Design the part that closes a toy quadcopter's electronics tray from below and holds its plug-in battery. Datum: the floor under the craft's middle, y toward the tail, mm.

The tray's rim lies at z 17: 38.6 x 48.6, wall 0.8, both rear corners cut off by 8. It offers fixing points at (±17.1, -4.1) and (4.1, ±22.1). The battery, about 11 g, comes up from below. It is 22.6 wide, 40.2 long, and necked to 17.2 behind y 13.9; its top stops at z 16. Two sprung barbs, 3 wide, hook at z 17.1, x ±14.3 to ±15.1, y -5.5 to -2.5. A child fits it by feel and must not get it in reversed. A plug of 6.6 x 4.4, long side along y and both corners toward -x cut off by 0.9, comes down at (5.3, 16). A switch knob of 2 x 3.6 moves 2 mm along y about (16.5, -13.5). In front, close the slot in the foam duct at y -28: 7 wide, down to z 9.5. 200,000 a year, falls of 1 m.

Between the battery's top and its barbs there is 1.1 mm, so the cover is a 0.8 mm plate. I mould it in PP, which bears knocks, to the tray's outline. Four lips 1.2 mm high locate it inside the rim.

Four bay corners hang down to z 9.7 and leave the battery 0.2 mm on each side. Their feet flare by 0.7 mm, so a child finds the way in. The rear pair stands at the width of the neck. A reversed battery meets them with its wide end and stops 6.3 mm short.

The barbs pass through slots whose outer edges they hook by 0.7 mm. Further openings, each with a small gap, take the plug and the knob. Vents lie beside the battery, and the battery itself closes the large window in the middle. A 0.9 mm apron in front fills the slot in the foam, flush with the duct.

CAD program (build123d, mm):

```python
"""Lower cover."""

import math
from build123d import *

ROTOR_X, ROTOR_Y = 45, 50
DUCT_D = 44
DRAFT = 1
FINE_DRAFT = 0.6
WALL, INSIDE_R = 0.8, 0.3  # of the PP pieces
PLAY, LOOSE = 0.1, 0.3  # gaps on each side between moulded pieces
CLEAR_D = 1.7
TRAY_W, TRAY_L, TRAY_R, TRAY_CUT = 38.6, 48.6, 3, 8  # its rear corners are cut off
TRAY_PLAN = [(TRAY_W / 2, -TRAY_L / 2), (TRAY_W / 2, TRAY_L / 2 - TRAY_CUT), (TRAY_W / 2 - TRAY_CUT, TRAY_L / 2)]
TRAY_Z = 17
ARM_TOP = 22.5
COVER_BOSS_AT = (2.2, 4.1)
SIDE_ARM_BACK = [(29, ARM_TOP), (34.5, 17)]  # distance from the middle, z
SIDE_ARM_BELLY = [(28, TRAY_Z), (32, 13)]
END_ARM_BACK = [(40, ARM_TOP)]
END_ARM_BELLY = [(32, TRAY_Z), (42, 18.5)]  # to bear a knock in PP
SIDE_CUP_Z, END_CUP_Z = 3.4, 9.9  # the lower ends stay clear of the floor
SWITCH_AT = (15, -13.5)
SWITCH_TRAVEL = 2
KNOB_L = 3.6
KNOB_W = 2
KNOB_OUT = 1.5
POWER_AT, POWER_TURN = (5.3, 16), 90
POWER_KEY = 0.9
SHROUD_L, SHROUD_W = 6.6, 4.4
PACK_W = 22.6
PACK_L = 40.2
PACK_R = 1.2
PACK_NECK_W = 17.2
PACK_GAP = 0.2
LATCH_T = 1.5
LATCH_GAP = 1.5
LATCH_TIP = -5.5
LATCH_X = PACK_W / 2 + LATCH_GAP
BARB_W = 3
COVER_Z = TRAY_Z - WALL
BAY_Z, BAY_WALL, BAY_LEAD_IN = 9.7, 1.3, 0.7  # four corners guide the battery
BAY_FRONT, BAY_REAR = (6.3, -14.5), (6.3, 15.8)  # x and y at which their walls end
BAY_WINDOW, BAY_WINDOW_Y = (18, 27, 3), -3
BARB_ROOM, APRON_W = 0.5, 6.5
LIP_L, LIP_H, LIP_DRAFT = 5, 1.2, 5
LIP_AT = (-7, 10)  # along the ends and along the sides
VENT_AT, VENT_W, VENT_L = [(15, 8), (-15, 8), (-15.5, -14)], 2.5, 11
SIDE_ARM = dict(reach=ROTOR_X, root=TRAY_W / 2, cup_z=SIDE_CUP_Z, back=SIDE_ARM_BACK, belly=SIDE_ARM_BELLY)
END_ARM = dict(reach=ROTOR_Y, root=TRAY_L / 2, cup_z=END_CUP_Z, back=END_ARM_BACK, belly=END_ARM_BELLY)
ARMS = {"front": (-90, END_ARM), "left": (0, SIDE_ARM), "rear": (90, END_ARM), "right": (180, SIDE_ARM)}
LAMP_SIDE = {"front": -1, "left": 1, "rear": 1, "right": -1}  # of the arm, on which its lamp is plugged in; the cover's screw is on the other


def lean(height, angle=DRAFT):
    return height * math.tan(math.radians(angle))


def both_sides(half):
    """A closed outline from its left half."""
    return [*half, *[(-x, y) for x, y in reversed(half) if x]]


def block(width, length, z0, z1, draft=DRAFT, radius=0, at=(0, 0)):
    """A block of that size at z0 which narrows toward z1."""
    with BuildPart() as part:
        with BuildSketch(Plane.XY.offset(z0)):
            with Locations(at):
                RectangleRounded(width, length, radius) if radius else Rectangle(width, length)
        extrude(amount=z1 - z0, taper=draft)
    return part.part


def walled(half, radius, inset, z0, z1, draft):
    """A block that narrows toward z1; at z0 it lies so far inside an outline, which is given by its left half."""
    with BuildPart() as part:
        with BuildSketch(Plane.XY.offset(z0)) as plan:
            Polygon(*both_sides(half), align=None)
            fillet(plan.vertices(), radius)
            if inset:
                offset(amount=-inset)
        extrude(amount=z1 - z0, taper=draft)
    return part.part


def pair(shape):
    """A feature of the left side and its twin on the right."""
    return [shape, shape.mirror(Plane.YZ)]


def cover_screws():
    """One beside the root of each arm; they fit one way only."""
    inward, aside = COVER_BOSS_AT
    return [Pos((Rot(0, 0, angle) * Pos(arm["root"] - inward, -LAMP_SIDE[name] * aside)).position) for name, (angle, arm) in ARMS.items()]


def keyed(length, width, corner):
    """The section of the battery connector: a rectangle with two corners cut off."""
    x, y = length / 2, width / 2
    return both_sides([(x, -y), (x, y - corner), (x - corner, y)])


POWER_IN_PLAN = Pos(*POWER_AT) * Rot(0, 0, POWER_TURN)


def bay_corner(x, y, ends):
    """A corner of the bay at x, y, with a lead-in at its foot."""
    way, foot = math.copysign(1, y), BAY_Z + 2 * BAY_LEAD_IN
    width, length = 2 * (x + PACK_GAP), 2 * (abs(y) + PACK_GAP)
    slant = lean(COVER_Z - foot, FINE_DRAFT)
    with BuildPart() as corner:
        add(block(width + 2 * BAY_WALL, length + 2 * BAY_WALL, COVER_Z, BAY_Z, FINE_DRAFT, PACK_R + BAY_WALL))
        add(block(width, length, COVER_Z, foot, -FINE_DRAFT, PACK_R), mode=Mode.SUBTRACT)
        add(block(width + 2 * slant, length + 2 * slant, foot, BAY_Z, -math.degrees(math.atan(0.5)), PACK_R + slant), mode=Mode.SUBTRACT)
        add(block(TRAY_W, TRAY_W, COVER_Z, BAY_Z, at=(ends[0] + TRAY_W / 2, ends[1] + way * TRAY_W / 2)), mode=Mode.INTERSECT)
    return corner.part


with BuildPart() as cover:
    add(walled(TRAY_PLAN, TRAY_R, 0, TRAY_Z, COVER_Z, DRAFT))
    add(pair(bay_corner(PACK_W / 2, -PACK_L / 2, BAY_FRONT)))
    add(pair(bay_corner(PACK_NECK_W / 2, PACK_L / 2, BAY_REAR)))
    # an apron closes the slot in the front duct's wall, under the arm
    face, root = DUCT_D / 2 - ROTOR_Y, WALL - TRAY_L / 2
    tongue = block(APRON_W, root - face, TRAY_Z, BAY_Z, FINE_DRAFT, at=(0, (face + root) / 2))
    add(tongue - block(2 * APRON_W, 2 * (root - face), COVER_Z, BAY_Z, -FINE_DRAFT, at=(0, root + WALL + PLAY)))
    # lips that locate the cover in the tray
    inset = 2 * (WALL + PACK_GAP) + WALL
    with Locations((0, LIP_AT[1])), GridLocations(TRAY_W - inset, 0, 2, 1):
        add(block(WALL, LIP_L, TRAY_Z, TRAY_Z + LIP_H, LIP_DRAFT))
    with Locations((LIP_AT[0], 0)), GridLocations(0, TRAY_L - inset, 1, 2):
        add(block(LIP_L, WALL, TRAY_Z, TRAY_Z + LIP_H, LIP_DRAFT))
    # screw holes, a window that the battery closes, vents beside it, and the openings for the barbs, the knob and the battery plug
    inner, outer = PACK_W / 2 - PLAY, LATCH_X + LATCH_T + PLAY
    with BuildSketch(Plane.XY.offset(COVER_Z)):
        with Locations(*cover_screws()):
            Circle(CLEAR_D / 2)
        with Locations((0, BAY_WINDOW_Y)):
            RectangleRounded(*BAY_WINDOW)
        with Locations(*VENT_AT):
            SlotOverall(VENT_L, VENT_W, rotation=90)
        with Locations((0, LATCH_TIP + BARB_W / 2)), GridLocations(inner + outer, 0, 2, 1):
            RectangleRounded(outer - inner, BARB_W + 2 * BARB_ROOM, INSIDE_R)
        with Locations((SWITCH_AT[0] + KNOB_OUT, SWITCH_AT[1])):
            RectangleRounded(KNOB_W + 2 * PACK_GAP, KNOB_L + SWITCH_TRAVEL + 2 * LOOSE, INSIDE_R)
        with Locations(POWER_IN_PLAN):
            Polygon(*keyed(SHROUD_L + 2 * PACK_GAP, SHROUD_W + 2 * PACK_GAP, POWER_KEY), align=None)
    extrude(amount=WALL, mode=Mode.SUBTRACT)

result = cover.part
```
